The toggle lever of a breaker turns on two of these, one in each side frame. It swings through 42° at each of 8,000 transfers, with grease.

From the mechanism's middle plane outward, one side looks like this:

- lever's leg: 15.6 to 17.6 mm, hole 4.2 mm
- frame: 18 to 20 mm, hole 4.00 mm
- wall of the compartment: 21.6 mm

The part must sit firmly in the frame and let the lever turn. It is put in from outside, once the lever stands between the frames.

Keep the space between the legs free. A link 10 mm wide swings there, and its centre line comes within 3.8 mm of the lever's axis.

Load on each side: an estimated 200 N across the axis. Each switch takes four, so order quantities are 12,000 a year.

A single pin from frame to frame would be simpler, but it would run into the link: 5 mm of half width and 2 mm of pin radius need 7 mm, and there are 3.8. Hence a short stud on each side.

The shank is 4.03 mm thick. It presses into the frame with 0.03 mm of interference and leaves the lever 0.17 mm of play. It is 4.6 mm long, which takes it through frame, gap and leg and 0.2 mm beyond.

The load acts in the middle of the leg, 1.4 mm from the frame: 200 × 1.4 / 6.4 = 44 MPa. Plain C10C will do.

A head of 6.5 × 1.2 mm stops the stud at the right depth and stays 0.4 mm off the compartment's wall.

This is a typical headed part. The head takes about 3 mm of wire, less than one diameter, so one blow forms it, without chips. The studs are zinc plated.

CAD program (build123d, mm):

```python
"""Lever stud.

z counts outward from the frame's outer face, which lies 20 mm from the mechanism's middle plane.
"""

from build123d import *

SHEET = 2
TIGHT = 0.03  # interference of a pressed stud
SMALL_PIN = 4
LEVER_X = 15.6
FRAME_X = 18
STUD_HEAD = (6.5, 1.2)


def outline(points):
    """A polygon of (x, y) corners; a third number rounds that corner."""
    with BuildSketch() as sketch:
        Polygon(*[p[:2] for p in points], align=None)
        for x, y, radius in (p for p in points if len(p) == 3):
            fillet(sketch.vertices().sort_by_distance((x, y, 0))[0], radius)
    return sketch.sketch


def spun(profile):
    """The half section of a round piece, from corners of (radius, z)."""
    return (Plane.XZ * outline(profile)).faces()


def lever_stud_profile():
    shank, tip, (head, height) = (SMALL_PIN + TIGHT) / 2, LEVER_X - FRAME_X - SHEET - 0.2, STUD_HEAD
    return [(0, tip), (shank - 0.2, tip), (shank, tip + 0.2), (shank, 0), (head / 2, 0), (head / 2, height - 0.3), (head / 2 - 0.3, height), (0, height)]


with BuildPart() as stud:
    revolve(spun(lever_stud_profile()), Axis.Z)

result = stud.part
```
